- Body of a hand-held electronic pipette. It hangs on the index finger of either hand.
- Datum: pipette axis, at the top face of the 22 mm coupling nut below. The backbone's 17 mm thread passes down into the nut; its 19 mm shoulder sits at 2 mm.
- The ejector foot, 14 mm wide, passes 11.4 to 20.9 mm in front of the axis. After its 6 mm stroke a ledge, 9.9 to 11.4 mm out, lands at 2 mm.
- Inside: a 20 mm motor from 39.5 to 57.5 mm, and the ejector button, dipping to 60.5 mm and reaching 22.1 mm forward.
- The head's joint rises from 67.5 mm in front to 71.5 mm at the axis, and lies at 82 mm behind. Its spigot (radius 11.7 mm) reaches down to 58.5 mm, with a rear pilot hole at 66 mm for a countersunk ST2.2 tapping screw.
- A hard thumb push, 48 N, is held by the finger 16 mm behind the rear wall.
- 4 to 40 °C, wiped with 70% ethanol; 3,000 a year.

The grip must enclose a motor with an ejector in front of it, and hang on one finger. I mould it in PC-ABS with 1.6 mm walls. An egg-shaped section puts its wide end round the motor. It widens from 23.6 mm at the nut to 28 mm at the head, so the core draws out upwards.

The 2 mm floor fills the gap between nut and backbone. It has a 17.2 mm hole for the thread and a 14.5 mm wide opening for the foot. The ejector's ledge lands on the web between them. The nut's face lies directly below, so the web is squeezed, not bent.

The hook sits on the centre line, for either hand. It is 21 mm wide and 3 mm thick, with a cove that thickens its root. Beyond the cove the finger's lever is 12 mm: 48 x 12 / (21 x 3² / 6) = 18 MPa, well below yield.

The rim follows the head's joint, and one countersunk hole at the rear takes the screw into the spigot.

The part in FreeCAD (millimetres):

```python
"""Grip. y runs up the pipette's axis and z to the front; the brief's datum, the nut's top face, lies at y = 130.5."""

import FreeCAD as App
import Part
from FreeCAD import Vector
from math import acos, cos, radians, sin, sqrt, tan

WALL = 1.6
DRAFT = 1
PLAY = 0.1
SCREW_HEAD = 4.2
CLEAR = 2.5
NUT = 22
NUT_THREAD = 17
GRIP_Y, HEAD_Y = 130.5, 212.5
EGG = [(GRIP_Y, 11.8, 7.8, 22.8), (HEAD_Y, 14, 8.8, 24.3)]
GRIP_FLOOR = 2
GRIP_SCREW_Y = 196.5
SPIGOT_Y = 189
SEAM_Y = 202
SEAM_SLOPE = 1 / 6
HOOK, HOOK_WIDE, HOOK_THICK, COVE = [(-7, 209.9), (-28, 209.5), (-48, 201)], 21, 3, 4  # its middle line, as (z, y)
FOOT_WIDE = 14


def polygon(points):
    """A flat face from its corners."""
    return Part.Face(Part.makePolygon(points + points[:1]))


def turned(*profile):
    """A solid of revolution about z from (diameter, height) corners."""
    face = polygon([Vector(d / 2, 0, z) for d, z in profile])
    return face.revolve(Vector(0, 0, 0), Vector(0, 0, 1), 360)


def sideways(*corners):
    """A prism right across x, from (y, z) corners."""
    return polygon([Vector(-100, y, z) for y, z in corners]).extrude(Vector(200, 0, 0))


def egg_sizes(y):
    return [a + (b - a) * (y - GRIP_Y) / (HEAD_Y - GRIP_Y) for a, b in zip(*EGG)][1:]


def egg(y, inset=0):
    """The grip's section at y."""
    rear, front, high = egg_sizes(y)
    centre = high - front
    lean = acos((rear - front) / centre)
    (x0, z0), (x1, z1) = [((r - inset) * sin(lean), c + (r - inset) * cos(lean)) for r, c in ((rear, 0), (front, centre))]
    a, b, c, d = Vector(-x0, y, z0), Vector(x0, y, z0), Vector(x1, y, z1), Vector(-x1, y, z1)
    return Part.Wire([
        Part.Arc(a, Vector(0, y, inset - rear), b).toShape(),
        Part.LineSegment(b, c).toShape(),
        Part.Arc(c, Vector(0, y, high - inset), d).toShape(),
        Part.LineSegment(d, a).toShape(),
    ])


def egg_body(y0, y1, inset=0):
    """The grip's form between two heights."""
    return Part.makeLoft([egg(y0, inset), egg(y1, inset)], True, True)


def seam(z):
    """A point of the slanted seam between grip and head."""
    return (SEAM_Y - SEAM_SLOPE * z, z)


GRIP_RIM = [seam(40), seam(0), (HEAD_Y - PLAY, -0.8)]
GRIP_SCREW_Z = 0.3 - egg_sizes(GRIP_SCREW_Y)[0]


def countersink():
    return turned((0, -2), (SCREW_HEAD + 0.2, -2), (SCREW_HEAD + 0.2, -0.1), (CLEAR, (SCREW_HEAD - CLEAR) / 2), (CLEAR, 3), (0, 3))


def hook():
    tip = HOOK[-1][0]
    points = [Vector(-HOOK_WIDE, y, z) for z, y in HOOK]
    middle = Part.Arc(*points).toShape().Curve
    centre = middle.Center
    part = HOOK_THICK / 2 / middle.Radius
    upper = [centre + (p - centre) * (1 + part) for p in points]
    lower = [centre + (p - centre) * (1 - part) for p in points]
    root = points[0] + (points[0] - centre).cross(Vector(-1, 0, 0)) * part  # top of the round end inside the grip
    profile = Part.Wire([
        Part.Arc(*upper).toShape(),
        Part.LineSegment(upper[2], lower[2]).toShape(),
        Part.Arc(lower[2], lower[1], lower[0]).toShape(),
        Part.Arc(lower[0], root, upper[0]).toShape(),
    ])
    blade = Part.Face(profile).extrude(Vector(2 * HOOK_WIDE, 0, 0))

    # seen along y, the hook has a round tip
    half = HOOK_WIDE / 2
    end = tip + 1.5
    left, right = Vector(-half, SPIGOT_Y, end + half), Vector(half, SPIGOT_Y, end + half)
    sides = Part.makePolygon([left, Vector(-half, SPIGOT_Y, 0), Vector(half, SPIGOT_Y, 0), right])
    round_tip = Part.Arc(right, Vector(0, SPIGOT_Y, end), left).toShape()
    outline = Part.Face(Part.Wire(sides.Edges + [round_tip]))
    blade = blade.common(outline.extrude(Vector(0, 40, 0)))

    broad = sorted(blade.Faces, key=lambda f: f.Area)[-2:]
    return blade.makeFillet(1.1, [e for f in broad for e in f.Edges if e.CenterOfMass.z < HOOK[0][0] - 3])


def hook_root():
    """The cove under the hook, where the finger lies"""
    y = HOOK[0][1] - COVE - 0.5
    r = egg_sizes(y)[0] - 0.2
    radius = COVE + 0.5
    bulge = (radius - sqrt(radius**2 - COVE**2 / 2)) / sqrt(2)
    low, high = Vector(r, y, 0), Vector(r + COVE, y + COVE, 0)
    arc = Part.Arc(low, Vector(r + COVE / 2 - bulge, y + COVE / 2 + bulge, 0), high).toShape()
    back = Part.makePolygon([high, Vector(r - 0.5, y + COVE + 0.5, 0), Vector(r - 0.5, y, 0), low])
    cove = Part.Face(Part.Wire([arc] + back.Edges)).revolve(Vector(0, 0, 0), Vector(0, 1, 0), 180)

    half = (HOOK_WIDE - 3) / 2
    tall = COVE + 1
    wide = half + tall * tan(radians(DRAFT))
    sides = polygon([Vector(-half, y, 0), Vector(half, y, 0), Vector(wide, y + tall, 0), Vector(-wide, y + tall, 0)])
    return cove.common(sides.extrude(Vector(0, 0, -30)))


def foot_section(more=0, hollow=NUT / 2 + 0.4):
    half = FOOT_WIDE / 2 + more
    section = Part.Face(egg(GRIP_Y, WALL + 0.3 - more))
    strip = polygon([Vector(x, GRIP_Y, z) for x, z in ((-half, 0), (half, 0), (half, 30), (-half, 30))])
    circle = Part.Face(Part.Wire(Part.makeCircle(hollow - more, Vector(0, GRIP_Y, 0), Vector(0, 1, 0))))
    return section.common(strip).cut(circle)


grip = egg_body(GRIP_Y, HEAD_Y - PLAY)
grip = grip.makeFillet(0.5, min(grip.Faces, key=lambda f: f.CenterOfMass.y).Edges)
grip = grip.fuse(hook()).fuse(hook_root()).removeSplitter()
grip = grip.cut(egg_body(GRIP_Y + GRIP_FLOOR, HEAD_Y + 5, WALL))
grip = grip.cut(sideways(*GRIP_RIM, (HEAD_Y + 5, -0.8), (HEAD_Y + 5, 40)))
# the floor passes the backbone's nose and the ejector foot
grip = grip.cut(Part.makeCylinder(NUT_THREAD / 2 + PLAY, GRIP_FLOOR, Vector(0, GRIP_Y, 0), Vector(0, 1, 0)))
grip = grip.cut(foot_section(0.25).extrude(Vector(0, GRIP_FLOOR, 0)))
grip = grip.cut(countersink().translated(Vector(0, GRIP_SCREW_Y, GRIP_SCREW_Z)))

result = grip.removeSplitter()
Part.show(result)
```
